The air distributor of a rehabilitation glove is a PP tube with a bore right through it. Each end must be closed for good.

- Bore: 4.0 mm, straight for the first 2 mm, then slightly narrower.
- Tube outside: 7 mm, with a flat end face.
- A shell wall stands 1.3 mm beyond that face.
- Pressure: 1 bar in use, 1.3 bar at worst, and suction to -0.7 bar.
- The plug must stay put by itself until it is fixed, and the joint must be airtight.
- 60,000 a year.

Pressure is no difficulty: 1.3 bar on a 4 mm bore is only 1.6 N. Tightness is what counts, so the plug is PP like the tube, and the two are welded ultrasonically.

The stem is 2 mm long, to match the straight part of the bore. Its front 1 mm is 4.08 mm in diameter, a press fit of 0.08 mm that holds the plug on its way to the welder, and a 0.3 mm chamfer starts it. A 6.4 mm flange, 1 mm thick, stops on the end face. It stays inside the tube's outline and clears the shell wall.

The stem is hollow from its inner end, which leaves walls of 1.1 to 1.4 mm throughout and avoids a sink mark. The mould parts under the flange and needs no slides.

The press fit alone can't be relied on to weld airtight. The flange lies flat on the end face, and the front of the stem overlaps the bore by only 0.04 mm a side, where a tight shear weld in PP takes 0.2 to 0.3 mm. So the 1 mm of stem next to the flange is 4.4 mm in diameter, which overlaps by 0.2 mm a side, with a 45° shoulder that rests on the bore's edge and melts its way in. The welder's nest holds the tube all round its end, so that its 1.5 mm wall doesn't spread. Melt that comes out under the flange lifts it by 0.16 mm at most, and the shell wall leaves 0.3 mm.

The part in OpenSCAD (millimetres):

```openscad
// Gallery plug.

$fn = 96;

PRESS = 0.08;  // on the diameter: it holds a plug until it is welded
WELD = 0.4;    // on the diameter: the step under the flange, which melts its way into the bore
WELD_L = 1;    // how deep the step goes
GALLERY_R = 3.5;
GALLERY_BORE_R = 2;
GALLERY_PLUG_L = 2;

r = GALLERY_BORE_R + PRESS / 2;
step = GALLERY_BORE_R + WELD / 2;

// A profile of (radius, z) turned about Z.
module turned(points) {
    rotate_extrude() polygon(points);
}

turned([
    [0, 1],
    [GALLERY_R - 0.3, 1],
    [GALLERY_R - 0.3, 0],
    [step, 0],
    [step, step - r - WELD_L],
    [r, -WELD_L],
    [r, 0.3 - GALLERY_PLUG_L],
    [r - 0.3, -GALLERY_PLUG_L],
    [0.9, -GALLERY_PLUG_L],
    [0.85, -0.2],
    [0, -0.2]
]);
```
